- Driven wheel of a small floor toy, under a rubber tyre.
- Datum: the wheel's inner face, on the axle's axis; z points outward (mm).
- Axle: steel, Ø2, knurled from z 0.2 to 3.7; it must turn the wheel without slip.
- Tyre: bore 16 when loose, 2 thick, 3.3 wide. It must stay on in use, and must not creep inward.
- Ground: about 10.2 below the axis; only the tyre may touch it.
- Housing: faces at z −0.4 and z 4.6.
- Torque: 40 mN m at most, all on one wheel if the other is lifted.
- Dust and carpet fibres, indoors.
- 200,000 a year.

Two grips decide this wheel: the axle's on the hub and the hub's on the tyre. The bore is 1.95 mm, so the 2 mm axle presses in and its knurl bites. Polypropylene stretches over a knurl without cracking, and it is cheap to injection mould.

The seat for the tyre is 16.5 mm across. That stretches the 16 mm bore by 3%, so the tyre grips without cement. At 40 mN m the seat would have to pass 40 / 8.24 = 4.9 N to the rubber; whether the tyre slips round before that is to be tested. A flange 0.9 mm thick on the inner side stops the tyre from creeping toward the housing. It stands 1 mm above the seat, and so about 1 mm clear of the ground.

The wheel is 4.2 mm wide, of which the tyre covers 3.3. From outside it is dished to a 1.4 mm web, which leaves a rim about 1.3 mm thick and a 5 mm hub over the full width, for the longest hold on the knurl.

The part in CadQuery (millimetres):

```python
"""Drive wheel."""

import cadquery as cq

WHEEL_D = 20
WHEEL_W = 4.2
TYRE_T = 2
TYRE_STRETCH = 1.03
TIGHT = 1.95


def make_drive_wheel():
    r = (WHEEL_D / 2 - TYRE_T) * TYRE_STRETCH
    return (
        cq.Workplane("XZ")
        .polyline([
            (TIGHT / 2, 0),
            (r + 1, 0),
            (r + 1, 0.9),
            (r + 0.04, 0.9),
            (r, WHEEL_W),
            (r - 1.3, WHEEL_W),
            (r - 1.4, 1.4),
            (2.5, 1.4),
            (2.4, WHEEL_W),
            (TIGHT / 2, WHEEL_W),
        ])
        .close()
        .revolve(360, (0, 0, 0), (0, 1, 0))
    )


result = make_drive_wheel()
```
